- What it does: the surface that the hand holds on a pair of sheet-metal pliers, squeezed with up to 300 N in rain and with gloves.
- What it covers: a chromed steel channel, 9.6 mm wide inside with 2 mm walls, which already has a firm TPE layer 0.9 mm thick on its outside and rim.
- That layer begins 30 mm behind the handle bolt; a 7 mm band of it stays visible.
- Plugs of the same TPE fill 3 mm holes in both walls, 45, 75 and 105 mm behind the bolt, and end flush with the inside. Nothing sticks to the chrome.
- The steel ends about 135 mm behind the bolt. Nothing else occupies the channel under the grip.
- The handle must be held steady while this piece is made.
- Quantity: 40,000 a year.

Wet gloves call for a soft surface, and bare chrome gives it nothing to hold. A soft grade of TPE is moulded over the firm layer, with which it fuses. It adds 0.9 mm outside, from 37 mm behind the bolt to the tip, and wraps the rim.

It also runs inside as a 0.9 mm lining on the channel's walls. There it meets the plugs in the six holes, so outside and inside are tied through the steel and the grip can't slide off.

The lining leaves a strip about 6 mm wide bare along the channel's crown, up to 127 mm behind the bolt. The mould's core bears on the steel there and keeps the handle from shifting under the injection pressure. The walls have 1° of draft toward the open side.

CAD program (FreeCAD, mm):

```python
"""Outer grip."""

import FreeCAD as App
import Part
from FreeCAD import Vector
from math import radians, tan

TAIL_THICK = 9.2
SHEET, CHANNEL, BACK_R = 2, TAIL_THICK + 0.4, 6.5
HALF = CHANNEL / 2 + SHEET
BACK = [(-24, 34.6), (11.5, 27.6), (55.5, 26.4), (105, 28.7), (146, 28.8)]  # hollow behind the nose, crowned under the hand
CROTCH, CHIN, TIP = (13, 7.9), (129.5, 17.8, 22), (139.5, 36)
COAT, INNER_GRIP_FROM, OUTER_GRIP_FROM, GRIP_EDGE_R = 0.9, 30, 37, 0.5
DRAFT, DRAFT_Z = 1, 16  # the walls lean out toward the mouth
CROWN_BARE, CROWN_BARE_TO = 6.4, 127  # the outer coat lines the channel except for its crown, which lies on the mould's core


def back_points(grow, count=12):
    """Points along the handle's back, so far outside its outer skin."""
    back = Part.BSplineCurve()
    back.interpolate([Vector(x, 0, z) for x, z in BACK])
    edge = back.toShape()
    length = back.length()
    points = []
    for n in range(count + 1):
        u = back.parameterAtDistance(length * n / count, back.FirstParameter)
        point, tangent = edge.valueAt(u), edge.tangentAt(u)
        points.append(Vector(point.x - tangent.z * grow, 0, point.z + tangent.x * grow))
    return points


def channel_form(grow, lean=0):
    """All that lies inside the handle's outer skin, grown by so much, its walls leaning by so many degrees."""
    back = back_points(grow)
    wall, spread = HALF + grow, 2 * DRAFT_Z * tan(radians(lean))
    walls = Part.Face(Part.makePolygon([
        Vector(0, -wall - spread, -DRAFT_Z),
        Vector(0, wall + spread, -DRAFT_Z),
        Vector(0, wall - spread, 3 * DRAFT_Z),
        Vector(0, -wall + spread, 3 * DRAFT_Z),
        Vector(0, -wall - spread, -DRAFT_Z),
    ])).extrude(Vector(200, 0, 0))
    spline = Part.BSplineCurve()
    spline.interpolate(back)
    sides = Part.makePolygon([back[-1], Vector(back[-1].x, 0, 0), Vector(back[0].x, 0, 0), back[0]])
    section = Part.Face(Part.Wire([spline.toShape()] + sides.Edges))
    form = (
        section.extrude(Vector(0, -2 * HALF, 0))
        .fuse(section.extrude(Vector(0, 2 * HALF, 0)))
        .common(walls)
        .removeSplitter()
    )
    return form.makeFillet(BACK_R + grow, [edge for edge in form.Edges if not isinstance(edge.Curve, Part.Line)])


def handle_outline(grow):
    """The handle's trim line behind the crotch, grown by so much and extruded along the bolts."""
    x, z, radius = CHIN
    corners = [CROTCH, (x, z), TIP, (CROTCH[0], TIP[1]), CROTCH]
    face = Part.Face(Part.makePolygon([Vector(px, -2 * HALF, pz) for px, pz in corners]))
    outline = face.makeOffset2D(grow, 2).extrude(Vector(0, 4 * HALF, 0))
    chin = min(outline.Edges, key=lambda edge: edge.CenterOfMass.distanceToPoint(Vector(x, 0, z)))
    return outline.makeFillet(radius + grow, [chin])


def coated(thick, start):
    """The handle from start to its tip, with a coat so thick outside and round the rim, and a lining."""
    body = (
        channel_form(thick, DRAFT)
        .cut(channel_form(-SHEET - COAT, DRAFT))
        .common(handle_outline(thick))
        .common(Part.makeBox(150, 100, 100, Vector(start, -50, -50)))
    )
    rim = []
    for face in body.Faces:
        u_min, u_max, v_min, v_max = face.ParameterRange
        normal = face.normalAt((u_min + u_max) / 2, (v_min + v_max) / 2)
        if normal.z < 0 and abs(normal.y) < 1e-6 and face.BoundBox.YLength > SHEET:
            rim.append(face)
    rim_edges = [edge for face in rim for edge in face.Edges]
    border = [
        edge for edge in body.Edges
        if edge.CenterOfMass.x > start + 1 and sum(edge.isSame(other) for other in rim_edges) == 1
    ]
    body = body.makeFillet(thick, border)
    front = min(body.Faces, key=lambda face: face.CenterOfMass.x)
    return body.makeFillet(GRIP_EDGE_R, front.Edges)


# The first coat leaves the channel bare, so that the mould's core holds the handle along its whole length.
# The handle's sheet is left inside it here.
inner_grip = coated(COAT, INNER_GRIP_FROM).cut(channel_form(-SHEET))

inset = DRAFT_Z * tan(radians(DRAFT))
crown = (
    Part.makeWedge(
        0, DRAFT_Z, -CROWN_BARE / 2, -CROWN_BARE / 2 + inset, inset,
        CROWN_BARE_TO, 2 * DRAFT_Z, CROWN_BARE / 2, CROWN_BARE / 2 - inset, CROWN_BARE_TO - inset,
    )
    .rotated(Vector(0, 0, 0), Vector(1, 0, 0), 90)
    .common(channel_form(-SHEET / 2))
)

result = coated(2 * COAT, OUTER_GRIP_FROM).cut(inner_grip).cut(crown)
Part.show(result)
```
